The battery of a small transport robot slides in from behind. Design the rail on which one side of it runs; ideally the same piece serves left and right.

The pack weighs 14 kg and is 172 mm long. Its foot plate is 261 mm wide and 3 thick, and the body above it is 250 wide. At its rear, two ears 3 mm thick stick out. Each has a hole for an M6 screw, 137 mm from the robot's centreline and 14 above the floor plate, and your part takes that screw.

The floor plate has M5 threads 137 mm from the centreline, 110 apart lengthwise. On its way out the pack crosses a bumper channel that stands 4 mm above the plate.

The pack must not lift or rattle sideways on rough joints. A fitter changes it with simple tools. 3,000 a year.

The section is the same all along, so this is an extrusion: 6063-T6, sawn to length. One die then gives the ledge, groove and lip at once.

A ledge 6 mm high carries the pack, which clears the bumper channel by 2. It reaches 21 mm under the pack from the rail's body. Above it a groove of 3.5 mm takes the 3 mm foot plate, and a 5 mm lip stops the pack from lifting. The groove's wall stands 131 mm from the centreline, half a millimetre from the plate's edge.

The body is 12 mm wide and 20 high: room for the M5 screws, which pass down through it, and for the M6 thread in its end, 14 mm up.

The rail is 166 mm long, 3 mm shorter than the pack at each end, so the ear closes against its end. Both ends are tapped, 15 mm deep, which stops well short of the M5 holes. Turned end for end, the same rail fits the other side.

The model, in build123d:

```python
"""Battery rail. The origin lies on the floor plate, midway between the two M5 screws; x runs lengthwise, and the robot's centreline is 137 away toward -y."""

import math
from build123d import *

BATTERY_L = 172
RUNNER_W, RUNNER_T, RUNNER_PLAY = 261, 3, 0.5  # the pack's foot plate runs in the rails' grooves
RAIL_Y, RAIL_W, RAIL_H, RAIL_LEDGE, RAIL_LIP, RAIL_TAP_Z, RAIL_TAP, RAIL_PITCH = 137, 33, 20, 6, 5, 14, 15, 110
CLEAR = {3: 3.4, 4: 4.5, 5: 5.5, 6: 6.6, 8: 9, 10: 11}  # ISO 273 clearance holes
PITCH = {3: 0.5, 4: 0.7, 5: 0.8, 6: 1, 8: 1.25, 10: 1.5, 12: 1}
SIDES = (-1, 1)
UP = (0, 0, 1)


def polar(radius, angle, centre=(0, 0)):
    return (centre[0] + radius * math.cos(math.radians(angle)), centre[1] + radius * math.sin(math.radians(angle)))


def circle_of(diameter, count, start=0, centre=(0, 0)):
    return [polar(diameter / 2, start + k * 360 / count, centre) for k in range(count)]


ORIGIN = [(0, 0)]
ON_BASE = (Align.CENTER, Align.CENTER, Align.MIN)


def at(x, y, z, up=UP, ahead=None):
    """A place whose z points along up and whose x points ahead."""
    return Plane((x, y, z), x_dir=ahead or ((1, 0, 0) if abs(up[0]) < 1e-9 else UP), z_dir=up).location


def boss(diameter, z0, z1, spots=ORIGIN, mode=Mode.ADD):
    with Locations(*[(x, y, z0) for x, y in spots]):
        Cylinder(diameter / 2, z1 - z0, align=ON_BASE, mode=mode)


def bore(diameter, z0, z1, spots=ORIGIN):
    boss(diameter, z0, z1, spots, Mode.SUBTRACT)


def drill(diameter, depth, places):
    """Holes that go into the work from places whose z points out of it."""
    with Locations(*places):
        Cylinder(diameter / 2, depth, align=(Align.CENTER, Align.CENTER, Align.MAX), mode=Mode.SUBTRACT)


def outline(*corners, radius=0):
    """A polygon whose corners are rounded by radius, or by their own third number."""
    with BuildSketch() as sketch:
        Polygon(*[c[:2] for c in corners], align=None)
        for x, y, *own in corners:
            if r := own[0] if own else radius:
                fillet(sketch.vertices().sort_by_distance((x, y, 0))[0], r)
    return sketch.sketch


RAIL_L, RAIL_HALF, RAIL_GROOVE = BATTERY_L - 2 * RUNNER_T, RAIL_Y - RUNNER_W / 2 - RUNNER_PLAY, RAIL_LEDGE + RUNNER_T + RUNNER_PLAY
RAIL_SECTION = [(RAIL_HALF - RAIL_W, 0), (RAIL_HALF, 0), (RAIL_HALF, RAIL_H), (-RAIL_HALF - RAIL_LIP, RAIL_H), (-RAIL_HALF - RAIL_LIP, RAIL_GROOVE), (-RAIL_HALF, RAIL_GROOVE),
                (-RAIL_HALF, RAIL_LEDGE), (RAIL_HALF - RAIL_W, RAIL_LEDGE)]

ends = [at(e * RAIL_L / 2, 0, RAIL_TAP_Z, (e, 0, 0)) for e in SIDES]
with BuildPart() as rail:
    extrude(Plane.YZ * outline(*RAIL_SECTION), RAIL_L / 2, both=True)
    bore(CLEAR[5], 0, RAIL_H, circle_of(RAIL_PITCH, 2))
    drill(6, RAIL_TAP, ends)
    drill(6 - PITCH[6], RAIL_TAP + 3 * PITCH[6], ends)

result = rail.part
```
